This slider lets the operator feel a switch handle's three positions, by dropping into notches in the handle's hub. Sizes in mm, downwards from the handle's axis unless stated.
- Hub: 13.7 across, with V notches whose bottoms lie 5.4 from the axis; their flanks slope 40° from the tangent.
- Space from front to back: 6.9, between the housing's front wall and a washer.
- Guides: two ribs 9.8 apart, from 12.8 to 20; a 6 mm post through the slider, centred at 33.5.
- Spring: 6.6 outside, 4.6 inside, pushing upwards with 35 N. It is 10 long when fitted, with its lower end at 48.5, and pushes 13 N harder for each further mm that it is pressed.
- The front wall is 2 thick and has a window 6.5 wide, from 17.5 to 27.5. A finger must be able to draw the slider down through it.
- It slides at every turn of the handle, without upkeep, in a dry cabinet.
- 20,000 a year.

The nose rubs on the hub at each operation and gets no grease, so the slider is acetal, which runs well on other plastics. It is moulded, parted in the middle of its 6.6 mm thickness.

The nose has the notch's own 40° flanks. Its tip is cut flat 0.37 mm short of the notch's bottom, so the flanks seat and not the point. Starting the handle out of a notch takes 35 N × tan 40° = 29 N at the hub, before friction. The nose presses the spring 1.1 mm further on its way out, to 35 + 1.1 × 13 = 49 N, so the force at the hub rises to 49 N × tan 40° = 41 N.

To ride onto the hub the nose drops by about 1.1 mm. The slot for the post allows 2.1 mm, and at 6.3 mm wide it guides the lower end. The body is 9.6 mm wide, which leaves 0.1 mm a side between the ribs.

A 4 × 2 mm tab at the foot stands inside the spring and keeps it in place. A raised tongue, 6.1 mm wide, stands in the window and ends in a lip 0.85 mm proud of the wall, for the finger. The upper body is hollowed from behind to a 1.6 mm skin.

CAD program (FreeCAD, mm):

```python
"""Detent slider."""

import FreeCAD as App
import Part
from FreeCAD import Vector
from math import cos, radians, tan

DRAFT = 0.5
SLIDER_W, SLIDER_SLOT = 6.5, (-27.5, -17.5)
SLIDER_DEEP, SLIDER_BODY, SLIDER_POST, SLIDER_SCREW_Z, SLIDER_FOOT = 6.6, 9.6, 6, -33.5, -38.5
NOTCH_R, NOTCH_RAMP = 5.4, 40


def prism(section, start, end):
    """Lofts the section from y = start to y = end; it narrows on the way by the draft."""
    wires = []
    for y, inset in ((start, 0), (end, abs(end - start) * tan(radians(DRAFT)))):
        points = [Vector(x, y, z) for x, z in section(inset)]
        wires.append(Part.makePolygon(points + points[:1]))
    return Part.makeLoft(wires, True, True)


def rect(x0, x1, z0, z1):
    """Gives the section of a rectangle, as a function of its inset."""
    return lambda inset: [
        (x0 + inset, z0 + inset),
        (x1 - inset, z0 + inset),
        (x1 - inset, z1 - inset),
        (x0 + inset, z1 - inset),
    ]


def outline(inset):
    """The body with its pointed nose, all sides moved in by the inset."""
    ramp = radians(NOTCH_RAMP)
    tip = 0.4 - inset * tan(ramp / 2)
    side = wide - inset
    flank = [(x, -NOTCH_R - 0.03 - inset / cos(ramp) - x * tan(ramp)) for x in (tip, side)]
    flank.append((side, SLIDER_FOOT + inset))
    return flank + [(-x, z) for x, z in flank[::-1]]


wide, slot, low = SLIDER_BODY / 2, SLIDER_POST / 2 + 0.15, SLIDER_SLOT[0] + 2
front = -SLIDER_DEEP / 2
lip_w = SLIDER_W - 0.4

# nose, body and the spring's tab
body = prism(outline, 0, front)
tab = Part.makeBox(4, 2, 5, Vector(-2, -1, SLIDER_FOOT - 4))
neck = Part.makeBox(lip_w, 1.2, SLIDER_SLOT[1] - 0.1 - low, Vector(-lip_w / 2, front - 1.2, low))
# finger lip
lip = Part.makeBox(lip_w, 1.8, 1.5, Vector(-lip_w / 2, front - 3, low))
part = body.multiFuse([prism(outline, 0, -front), tab, neck, lip]).removeSplitter()

part = part.cut(prism(rect(-slot, slot, SLIDER_SCREW_Z + slot + 3.6, -NOTCH_R - 5.5), -front, front + 1.6))
part = part.cut(prism(rect(-slot, slot, SLIDER_SCREW_Z - slot, SLIDER_SCREW_Z + slot + 2), front, -front))

result = part.removeSplitter()
Part.show(result)
```
